Cover for the lower loudspeaker in the front of a reception robot. It fills a shallow recess in the body and carries a piece of loudspeaker cloth. Heights are from the floor.
- Recess: 2 mm deep in a round body, radius 111 at 268 high, 100.5 at 300 and 95.5 at 390. Half width at height: 0 at 254, 44.5 at 269.5, 57.5 at 299, 67 at 358, 76 at 433, where its two horns end. Between them its top follows the chin of a glossy panel, 2 mm below it; the chin's half width is 0 at 402, 33 at 407, 57 at 424 and 72 at 453.
- A round camera with a 48 mm surround breaks into the top, centred at 381.
- Loudspeaker opening: 38 mm, centred at 320.
- Cloth: 0.5 mm thick; its cut edge must not be picked at or fray.
- Cloth and body surface end flush.
- Visitors' knees touch it, and it is wiped daily.
- 3,000 a year.

With only 2 mm of depth, this has to be a thin curved plate: ABS, moulded to the body's radius and taped into the recess. It is 1.95 mm thick, leaving 0.05 mm for the tape, and stands 0.3 mm off the recess all round.

The cloth lies in a rebate 0.5 mm deep, so it ends flush. A rim 2.3 mm wide runs round it and guards the cut edge from fingers and wipes. Under the cloth 1.45 mm of plastic is left, enough to hold the curve against a knee.

Sound passes through 37 holes in front of the loudspeaker, set in staggered rows at 5.5 mm pitch. They are about 4.4 mm wide at the skin, which opens half of the 38 mm port and leaves webs of 1.1 mm. The holes all point straight forward with a slight taper, so they form in the tool with no drilling. The rest of the plate stays closed, because the cloth hides the difference.

The model, in FreeCAD:

```python
"""Lower grille."""

import math
import FreeCAD as App
import Part
from FreeCAD import Vector


def tan(degrees):
    return math.tan(math.radians(degrees))


def polar(r, degrees, centre=(0, 0)):
    return (centre[0] + r * math.cos(math.radians(degrees)), centre[1] + r * math.sin(math.radians(degrees)))


SEAM = 0.3
TAPE = 0.05  # bond line
SLIT_TOP = 192
TORSO_SIDE = [(175.5, 186), (172.5, SLIT_TOP), (162, 207), (146, 223), (127, 243), (111, 268), (100.5, 300), (96.3, 340), (95.5, 390), (97.3, 460), (100.2, 550), (102.2, 650), (103, 700), (103, 740)]
LOWER_GRILLE = [(0, 254), (24, 257), (44.5, 269.5), (57.5, 299), (67, 358), (76, 433)]
PANEL = [(0, 402), (33, 407), (57, 424), (72, 453), (79, 495), (83, 560), (85, 642)]
GRILLE_HOLE, GRILLE_PITCH = 4.2, 5.5  # behind the mesh
RECESS = 2
FAN = 100  # the edges of the front pieces point to this y
MESH_RIM = 2.3
MESH_T = 0.5
EYE_Z = 381
EYE_SURROUND, EYE_FLARE = 48, 12  # the glossy U round it widens toward the panel
SPEAKER_Z = (320, 648)
SPEAKER_PORT = 38


def across(half):
    """A symmetric curve's points from left to right, given from the middle outward."""
    return [(-x, z) for x, z in half[:0:-1]] + list(half)


FORE = Vector(0, -1, 0)


def cone(at, d, length, draft):
    """A drafted pin of diameter d at its place, pointing to the front."""
    return Part.makeCone(d / 2, d / 2 + length * tan(draft), length, at, FORE)


def spline(points):
    curve = Part.BSplineCurve()
    curve.interpolate(points)
    return curve


TORSO_CURVE = spline([Vector(r, 0, z) for r, z in TORSO_SIDE])


def torso_r(z):
    """The torso's radius at a height, found by bisection as the curve rises steadily."""
    low, high = TORSO_CURVE.FirstParameter, TORSO_CURVE.LastParameter
    for _ in range(50):
        middle = (low + high) / 2
        if TORSO_CURVE.value(middle).z < z:
            low = middle
        else:
            high = middle
    return TORSO_CURVE.value(low).x


def skin_y(x, z):
    """How far the torso's skin lies from its middle plane."""
    return math.sqrt(max(torso_r(z) ** 2 - x * x, 0))


def torso_body(inset=0):
    steps = [(k / 40) ** 1.5 for k in range(41)]
    length = TORSO_CURVE.length()
    points = []
    for u in steps:
        parameter = TORSO_CURVE.parameterAtDistance(u * length, TORSO_CURVE.FirstParameter)
        point, way = TORSO_CURVE.getD1(parameter)
        way.normalize()
        points.append(point + Vector(-way.z, 0, way.x) * inset)
    closing = Part.makePolygon([points[-1], Vector(0, 0, points[-1].z), Vector(0, 0, points[0].z), points[0]])
    profile = Part.Face(Part.Wire([spline(points).toShape()] + closing.Edges))
    return profile.revolve(Vector(0, 0, 0), Vector(0, 0, 1), 360)


def through_skin(curve, apex=FAN, inside=25, outside=14):
    """A cutter through the torso's front, along a curve given as x and z on the skin; with an apex it fans out sideways from that y, so edges stand nearly square."""
    depths = [skin_y(x, z) for x, z in curve]
    sections = []
    for y in (min(depths) - inside, max(depths) + outside):
        points = []
        for (x, z), depth in zip(curve, depths):
            if apex is not None:
                x = x * (apex + y) / (apex + depth)
            points.append(Vector(x, -y, z))
        sections.append(Part.Wire([spline(points).toShape(), Part.makeLine(points[-1], points[0])]))
    return Part.makeLoft(sections, True, True)


def nudged(half, by):
    """A U-shaped edge moved outward."""
    points = [Vector(x, 0, z) for x, z in across(half)]
    ways = [(points[min(k + 1, len(points) - 1)] - points[max(k - 1, 0)]).normalize() for k in range(len(points))]
    return [(p.x + by * w.z, p.z - by * w.x) for p, w in zip(points, ways)]


def lower_field(grow=0, apex=FAN):
    """The lower grille's field, under the glossy panel's chin."""
    edge = nudged(LOWER_GRILLE, grow)
    top = LOWER_GRILLE[-1][1] + grow
    chin = through_skin(nudged(PANEL[:5], 2 - grow), apex=-2500, inside=30, outside=20)
    return through_skin([(edge[0][0], top), *edge[1:-1], (edge[-1][0], top)], apex).cut(chin)


def eye_surround(grow=0):
    r = EYE_SURROUND / 2 + grow
    root = polar(r, -EYE_FLARE, (0, EYE_Z))
    tip = polar(EYE_SURROUND, 90 - EYE_FLARE, root)
    left, right = Vector(-root[0], -85, root[1]), Vector(root[0], -85, root[1])
    arc = Part.Arc(left, Vector(0, -85, EYE_Z - r), right).toShape()
    sides = Part.makePolygon([right, Vector(tip[0], -85, tip[1]), Vector(-tip[0], -85, tip[1]), left])
    return Part.Face(Part.Wire([arc] + sides.Edges)).extrude(FORE * 20)


def sound_holes(z):
    """A grille's holes in front of a loudspeaker, as x and z."""
    grid = [((i + j % 2 / 2) * GRILLE_PITCH, j * GRILLE_PITCH * tan(60) / 2) for i in range(-3, 4) for j in range(-3, 4)]
    return [(x, z + up) for x, up in grid if math.hypot(x, up) < SPEAKER_PORT / 2 - 1]


def perforate(shape, z):
    return shape.cut([cone(Vector(x, -90, up), GRILLE_HOLE, 18, 0.6) for x, up in sound_holes(z)])


def lower_rebate(rim=MESH_RIM, depth=MESH_T):
    return lower_field(-SEAM - rim, None).cut(eye_surround(SEAM + rim)).cut(torso_body(depth))


grille = torso_body().common(lower_field(-SEAM))
grille = grille.cut(torso_body(RECESS - TAPE)).cut(lower_rebate())
grille = grille.cut(eye_surround(SEAM))
grille = perforate(grille, SPEAKER_Z[0])

result = grille.removeSplitter()
Part.show(result)
```
